On the 1 mm steel shaft of a small motor, this pinion drives a brass wheel of 45 teeth, module 0.3 and 20 degree pressure angle, whose profile is shifted inward by 0.4 modules and whose axis is 7.95 mm away. From the deck's upper face, the wheel's teeth lie at 0.25 to 1.35 mm and a fixed bridge at 1.7 mm, and the pinion must pass through a 4.2 mm round hole when the motor is fitted. It carries 10 mN m at stall and turns at up to 14,000 rpm in grease; one goes in each of 50,000 servos a year.

The centres give 2 x 7.95/0.3 = 53 teeth in all, so the pinion has 8. Unshifted, eight teeth would be deeply undercut. I shift them out by 0.4 modules, matching the wheel, which gives a tip diameter of 3.22 mm and passes the hole easily.

The root is 1.89 mm across, leaving 0.45 mm of metal round the bore. That is too little for a key or set screw, so the pinion is pressed on. At stall the shaft's surface must pass on 10/0.5 = 20 N. The bore is sized to 0.985 mm, H6, because a few hundredths of error would either split the hub or let it slip.

The tooth force is only about 8 N, so brass is enough. It is turned from bar and hobbed straight through, with no hardening to move the small bore. The length of 1.5 mm covers the wheel's 1.1 mm and stays 0.2 mm below the bridge.

The part in CadQuery (millimetres):

```python
"""Motor pinion."""

import math
import cadquery as cq

SHAFT_PRESS = 0.015
MESH_1 = (0.3, 8, 0.4)  # module, pinion, shift
PRESSURE_ANGLE = 20
GEAR_CHAMFER = 0.1
TOPPING = 0.01  # off the pinions' tips
MOTOR_PINION_L = 1.5
MOTOR_SHAFT_D = 1


def tip_d(module, teeth, shift):
    return module * (teeth + 2 + 2 * shift)


def pinion_d(mesh):
    return tip_d(*mesh) - 2 * TOPPING


def tooth_gap(mesh, length):
    """One gap of a mesh's involute pinion, centred on +x."""
    module, teeth, shift = mesh
    pressure = math.radians(PRESSURE_ANGLE)
    base_r, root_r = module * teeth / 2 * math.cos(pressure), module * (teeth / 2 - 1.25 + shift)
    tip_r = tip_d(module, teeth, shift) / 2
    half_tooth = (math.pi / 2 + 2 * shift * math.tan(pressure)) / teeth + math.tan(pressure) - pressure

    def flank(r, side):
        roll = math.acos(min(base_r / r, 1))
        turn = math.pi / teeth - half_tooth + math.tan(roll) - roll
        return r * math.cos(turn), side * r * math.sin(turn)

    radii = [base_r + (tip_r - base_r) * k * k / 16 for k in range(5)]
    return (
        cq.Workplane("XY")
        .moveTo(*flank(root_r, 1))
        .lineTo(*flank(base_r, 1))
        .spline([flank(r, 1) for r in radii[1:]], includeCurrent=True)
        .lineTo(tip_r + module, 0)
        .lineTo(*flank(tip_r, -1))
        .spline([flank(r, -1) for r in radii[-2::-1]], includeCurrent=True)
        .lineTo(*flank(root_r, -1))
        .threePointArc((root_r, 0), flank(root_r, 1))
        .close()
        .extrude(length)
    )


def turned(profile):
    """A solid of revolution about z from (radius, z) corners."""
    return cq.Workplane("XZ").polyline(profile).close().revolve(360, (0, 0), (0, 1))


def bore_profile(bore, length, lead):
    """From the top down, with a lead-in at each end."""
    return [(bore / 2 + lead, length), (bore / 2, length - lead), (bore / 2, lead), (bore / 2 + lead, 0)]


def ring_profile(outside, bore, length, c=GEAR_CHAMFER):
    return [(outside / 2 - c, 0), (outside / 2, c), (outside / 2, length - c), (outside / 2 - c, length), *bore_profile(bore, length, c)]


profile = ring_profile(pinion_d(MESH_1), MOTOR_SHAFT_D - SHAFT_PRESS, MOTOR_PINION_L)
module, teeth, shift = MESH_1

gear = turned(profile)
gap = tooth_gap(MESH_1, MOTOR_PINION_L)
for k in range(teeth):
    # a tooth on +x
    gear = gear.cut(gap.rotate((0, 0, 0), (0, 0, 1), (k + 0.5) * 360 / teeth))

result = gear
```
